Design the mount that holds a small servo in a robot's elbow and lets its toothed belt be tensioned. Origin on the motor's axis, x toward the driven pulley, which is 59.2 mm away.
- Motor: 60 mm flange, pilot Ø50 × 3, four holes for M5 on a 70 mm circle at 45°; 1.75 kg, 138 mm long behind the mount.
- Housing: two posts with M6 threads at (18, ±41), seats Ø14.
- The motor must move 2 mm each way along x.
- An M4 screw comes through the housing's roof from the −x side, 17.5 mm off the axis, in the mount's mid-plane. It must pull the motor away from the driven pulley while the post screws are slack.
- Shaft torque up to 1.3 N m, both directions.
- Dry, closed housing. 1,500 a year.

A flat plate does this: S235, cut by laser, with the threads added afterwards, then zinc plated. The motor's pilot sits in a 50.4 mm bore, and four M5 threads hold its flange. The two 6.6 mm slots are drawn out by 4 mm, which gives the 2 mm each way.

The tensioning screw sets the thickness. It enters the plate's edge, and at 8 mm an M4 thread keeps 2 mm of steel on each side. Its hole also has to fit between its neighbours. Drilled about 10 mm deep at 17.5 mm off the axis, it ends 1 mm short of the pilot bore and stays about 2.7 mm from the nearest motor thread. On the centre line it would break into the bore, because only 5.8 mm of plate is left there.

The outline follows the holes, 62 × 100 mm, wide at the posts and narrow behind the motor.

The part in build123d (millimetres):

```python
"""J4 motor plate."""

import math
from types import SimpleNamespace as Sizes
from build123d import *

X = Vector(1, 0, 0)
Y = Vector(0, 1, 0)
CUT = Mode.SUBTRACT


def grown(outline, by):
    return [(x, y, r + by) for x, y, r in outline]


def facing(way, origin=(0, 0, 0), x=None):
    return Plane(origin, x_dir=x or (Y if abs(way.X) > 0.9 else X), z_dir=way)


def Tapped(at, points, d, depth, through=False, pitch=None):
    return Sizes(kind="tap", at=at, points=points, d=d, depth=depth, through=through, pitch=pitch or PITCH[d])


PITCH = {3: 0.5, 4: 0.7, 5: 0.8, 6: 1, 8: 1.25, 10: 1.5, 12: 1.75, 14: 2, 16: 2}
CLEAR = {3: 3.4, 4: 4.5, 5: 5.5, 6: 6.6, 8: 9, 10: 11, 12: 13.5, 16: 18}
CORD = Sizes(d=2, deep=1.6, wide=2.8)  # O-rings and their grooves
FRAME_130 = dict(side=130, corner=166, flange=12, pilot=110, boss=5, pcd=145, m=8, shaft=22, key=6, key_long=32, brake=40, brake_d=108, encoder=35, cap=84, socket=(26, 20), stand=6, apart=18)
FRAME_60 = dict(side=60, corner=80, flange=7, pilot=50, boss=3, pcd=70, m=5, shaft=14, key=5, reach=30, key_long=16, tap=0, brake_d=58, cap=52, socket=None, stand=2, apart=8)
SERVO = {
    1: Sizes(**FRAME_130, stator=105, reach=55, tap=6, watts=1500, torque=6.0, hold=12, grams=8600),
    2: Sizes(**FRAME_130, stator=118, reach=55, tap=6, watts=2000, torque=7.7, hold=12, grams=10000),
    3: Sizes(side=80, corner=104, flange=8, pilot=70, boss=3, pcd=90, m=6, shaft=19, key=6, reach=35, tap=5, stator=108, brake=36, encoder=28, cap=72, socket=None, stand=2,
             apart=8, key_long=20, brake_d=76, watts=1000, torque=3.2, hold=4, grams=3900),
    4: Sizes(**FRAME_60, stator=82, brake=32, encoder=24, watts=400, torque=1.27, hold=1.5, grams=1750),
    5: Sizes(**FRAME_60, stator=60, brake=30, encoder=24, watts=200, torque=0.64, hold=1.5, grams=1300),
    6: Sizes(side=40, corner=53, flange=5, pilot=30, boss=2.5, pcd=46, m=4, shaft=8, key=3, reach=20, tap=3, stator=43, brake=25, encoder=28, cap=35, socket=None, stand=1,
             apart=6, key_long=10, brake_d=36, watts=100, torque=0.32, hold=0.35, grams=650),  # servos of this frame are sold with a 3 mm key
}
PLATE_TRAVEL, PLATE_BORE = 4, 50.4
MOTOR_PLATE = {4: Sizes(outline=[(22, 41, 9), (14, 41, 9), (-24, 24, 7), (-24, -24, 7), (14, -41, 9), (22, -41, 9)], slots=[(18, 41), (18, -41)], m=6, thick=8),
               5: Sizes(outline=[(43, 31, 8), (0, 0, 40.5), (43, -31, 8)], slots=[(41, 30), (41, -30)], m=5, thick=5)}
JACK = Sizes(m=4, long=25, edge=31, aside=17.5, seat=209.5)  # a screw in the elbow's roof draws the J4 plate up and tensions the belt
J4_PLATE_CUTS = Sizes(jack=Tapped(facing(-X, (-JACK.edge, JACK.aside, MOTOR_PLATE[4].thick / 2)), [(0, 0)], JACK.m, 8))


def tangents(outline):
    """For each circle of an outline: the straight from it to the next."""
    lines = []
    for (x0, y0, r0), (x1, y1, r1) in zip(outline, outline[1:] + outline[:1]):
        a = math.atan2(y1 - y0, x1 - x0) - math.acos((r0 - r1) / math.hypot(x1 - x0, y1 - y0))
        lines.append((Vector(x0 + r0 * math.cos(a), y0 + r0 * math.sin(a)), Vector(x1 + r1 * math.cos(a), y1 + r1 * math.sin(a))))
    return lines


def band(outline):
    """The sketch of an outline."""
    if len(outline) == 1:
        return Face(Wire.make_circle(outline[0][2], Plane(origin=(*outline[0][:2], 0))))
    lines = tangents(outline)
    return Face(Wire([e for (a, b), (c, _) in zip(lines, lines[1:] + lines[:1]) for e in (Edge.make_line(a, b), Edge.make_tangent_arc(b, b - a, c))]))


def polygon(points):
    return Face(Wire.make_polygon([Vector(*p) for p in points]))


def pad(outline, z0, z1, at=Plane.XY, draft=0, mode=Mode.ADD):
    """An outline drawn from z0 to z1, narrowing on the way by the draft."""
    first = at.offset(z0) * band(outline)
    if not draft:
        return extrude(first, z1 - z0, dir=at.z_dir, mode=mode)
    return loft([first, at.offset(z1) * band(grown(outline, -abs(z1 - z0) * math.tan(math.radians(draft))))], ruled=True, mode=mode)


def rounds(points, d, z0, z1, at=Plane.XY, mode=Mode.ADD):
    return extrude([at.offset(z0) * band([(x, y, d / 2)]) for x, y in points], z1 - z0, dir=at.z_dir, mode=mode)


def turn(profile, at=Plane.XY, mode=Mode.ADD):
    """A profile of (diameter, z) revolved about the plane's normal."""
    return revolve(at * polygon([(d / 2, 0, z) for d, z in profile]), Axis(at.origin, at.z_dir), mode=mode)


def tube(bore, d, z0, z1):
    return [(bore, z0), (d, z0), (d, z1), (bore, z1)]


def drilled_depth(holes):
    """A blind thread is drilled three pitches deeper, a blind reamed hole 2.5."""
    return holes.depth + (3 * holes.pitch if holes.kind == "tap" else 2.5)


def drilled_size(holes):
    return holes.d - holes.pitch if holes.kind == "tap" else round(holes.d) - (0.1 if holes.d < 8 else 0.2)


def machine(cuts):
    for cut in vars(cuts).values():
        if cut.kind == "seat":
            profile, top = [(0, 0)], 0
            for d, depth in cut.steps:
                profile += [(d + 2 * cut.lead, -top), (d, -top - cut.lead), (d, -depth)]
                top = depth
            turn(profile + [(0, -top)], cut.at, CUT)
        elif cut.kind == "pocket":
            pad(cut.outline, 0, cut.height, cut.at, mode=CUT)
        elif cut.kind == "groove":
            turn(tube(cut.d - CORD.wide, cut.d + CORD.wide, -CORD.deep, 0), cut.at, CUT)
        elif cut.kind == "spot":
            rounds(cut.points, cut.d, 0, cut.height, cut.at, CUT)
        else:
            rounds(cut.points, cut.d, -cut.depth, 0, cut.at, CUT)
            if cut.kind in ("tap", "ream") and not cut.through:
                rounds(cut.points, drilled_size(cut), -drilled_depth(cut), -cut.depth, cut.at, CUT)


def slot_outlines(plate):
    return [[(x + way * PLATE_TRAVEL / 2, y, CLEAR[plate.m] / 2) for way in (1, -1)] for x, y in plate.slots]


j = 4

with BuildPart() as plate:
    pad(MOTOR_PLATE[j].outline, 0, MOTOR_PLATE[j].thick)
    Hole(PLATE_BORE / 2)
    with PolarLocations(SERVO[j].pcd / 2, 4, 45):
        Hole(SERVO[j].m / 2)
    for slot in slot_outlines(MOTOR_PLATE[j]):  # they tension the belt
        pad(slot, 0, MOTOR_PLATE[j].thick, mode=CUT)
    if j == 4:
        machine(J4_PLATE_CUTS)

result = plate.part
```
